This is the work surface of a table-top clean-air cabinet, and 1,000 are needed a year. Measured from mid-width, the front edge and the level of the feet's tops, its surface lies 16 mm up. The side posts lie against its sides 404 mm out, with M5 screws 17.4 mm back and 7.5 mm up. A rear wall meets it 558 mm back, with M4 screws at 0 and ±352 mm, also 7.5 mm up. Three ribs 14.8 mm tall run front to back beneath it at 0 and ±375 mm, and the outer two stand on the feet. Dishes weighing 200 N may gather at the middle, which puts about 100 N on the middle of the front edge. Spills and 70% ethanol reach it daily, and hands rest on the front.

Spills, ethanol and bare hands call for stainless 304, here 1.2 mm sheet, laser-cut and bent.

All four edges turn down 16 mm. That gives the screws faces to pull on, hides the ribs and stiffens the deck. The front edge also turns inward by 9 mm, because it spans 750 mm between the footed ribs with no wall behind it. Its moment is 100 x 750/4 = 18,750 N·mm. With a 30 mm strip of deck counted in, the section modulus is about 207 mm³, so the stress is 91 MPa, under half of yield.

The sheet is too thin to tap, so the sides have 6.4 mm holes for pressed M5 nuts and the rear flange has 5.4 mm holes for M4. The deck itself has no holes, so spills can't drip through its middle. It has no rim either: they can run over the front edge and into the 2.4 mm notches that the bends leave at the front corners. These notches must be filled with neutral silicone, smoothed flush with the deck. Cut edges are broken by 0.2 mm before bending.

CAD program (CadQuery, mm):

```python
"""Worktop, drawn upside down: the origin is the middle of the deck's upper face, z points down and y to the front."""

from math import cos, radians, tan
import cadquery as cq

WIDTH, DEPTH, HEIGHT = 810, 580, 681
SHEET = 1.2
THIN = 1
SEAM = 0.2  # at box corners
EDGE = 0.2  # cut edges that a hand meets are broken with a brush before bending
BARE_RUN = 5  # on the bare worktop; shorter edges are brushed too, but drawn square
CLINCH = {3: (4.2, 6.3, 1.5), 4: (5.4, 7.9, 2), 5: (6.4, 8.7, 2)}  # shank, body, height
BODY_W = WIDTH - 2 * THIN
BACK = DEPTH / 2
FOOT_H = 24
TOP_H = 16
TOP_LIP = 9  # under the front edge
TOP_Z = FOOT_H + TOP_H
TOP_SCREW_Z = FOOT_H + 7.5
WALL_D = 22
WALL_Y = BACK - WALL_D
WALL_SCREW_X = (-352, 0, 352)
HOOD_H, HOOD_D = 172, 505
HOOD_Z = HEIGHT - HOOD_H
FASCIA = BACK - HOOD_D
LEAN = 8.5
AXIS = 7
POST_SCREW_Y = 20.5
BASE = (True, True, False)


def slope_y(inward, z):
    """y in the cabinet, from its mid-depth, of a plane that leans with the side posts, so far behind the hinge axes of the cabinet's front doors, at the height z above the table."""
    return FASCIA - AXIS + inward / cos(radians(LEAN)) + (z - HOOD_Z) * tan(radians(LEAN))


top_d = BACK + WALL_Y
knee = 2 * SHEET
half_d = top_d / 2
wall_y = half_d - SHEET / 2
wall_x = (BODY_W - SHEET) / 2

# Base with the bends and walls at -y and +y, the latter with the lip
cavity = (
    cq.Workplane("XY", origin=(0, 0, SHEET))
    .box(BODY_W, top_d - 2 * SHEET, TOP_H - 2 * SHEET, centered=BASE)
    .edges("|X and (<Z or >Y)")
    .fillet(SHEET)
)
opening = cq.Workplane("XY", origin=(-BODY_W / 2, SHEET - half_d, TOP_H / 2)).box(
    BODY_W, top_d - SHEET - TOP_LIP, TOP_H, centered=False
)
top = (
    cq.Workplane("XY")
    .box(BODY_W - 2 * knee, top_d, TOP_H, centered=BASE)
    .edges("|X and (<Z or >Y)")
    .fillet(knee)
    .cut(cavity)
    .cut(opening)
)

# Bends and walls at -x and +x
side_cavity = (
    cq.Workplane("XY", origin=(0, 0, SHEET))
    .box(BODY_W - 2 * SHEET, top_d, TOP_H, centered=BASE)
    .edges("|Y and <Z")
    .fillet(SHEET)
)
sides = (
    cq.Workplane("XY")
    .box(BODY_W, top_d - 2 * knee, TOP_H, centered=BASE)
    .edges("|Y and <Z")
    .fillet(knee)
    .cut(side_cavity)
)
top = top.union(sides)

# Above the bends the walls run on to the corners
walls = cq.Workplane("XY", origin=(0, 0, knee))
top = (
    top.union(walls.center(0, -wall_y).box(BODY_W, SHEET, TOP_H - knee, centered=BASE))
    .union(walls.center(0, wall_y).box(BODY_W, SHEET, TOP_H - 2 * knee, centered=BASE))
    .union(
        walls.pushPoints([(-wall_x, 0), (wall_x, 0)]).box(
            SHEET, top_d - 2 * (SHEET + SEAM), TOP_H - knee, centered=BASE
        )
    )
)

# Screw holes; the piece is drawn upside down
screw_z = TOP_Z - TOP_SCREW_Z
post_y = (WALL_Y - BACK) / 2 - slope_y(POST_SCREW_Y, TOP_SCREW_Z)
post_holes = (
    cq.Workplane("YZ")
    .center(post_y, screw_z)
    .circle(CLINCH[5][0] / 2)
    .extrude(WIDTH / 2, both=True)
)
wall_holes = (
    cq.Workplane("XZ", origin=(0, 10 - half_d, 0))
    .pushPoints([(x, screw_z) for x in WALL_SCREW_X])
    .circle(CLINCH[4][0] / 2)
    .extrude(20)
)
top = top.cut(post_holes).cut(wall_holes)


def is_cut_run(edge):
    """Long edges of the wall ends, the rims and the lip, without the line where the lip's bend begins."""
    if edge.geomType() != "LINE" or edge.Length() <= BARE_RUN:
        return False
    box, middle = edge.BoundingBox(), edge.Center()
    upright = box.zlen > BARE_RUN
    at_rim = middle.z > TOP_H - 1.5 * SHEET
    return upright or (at_rim and abs(middle.y - (half_d - knee)) > 0.01)


top = top.edges().filter(is_cut_run).chamfer(EDGE)

result = top
```
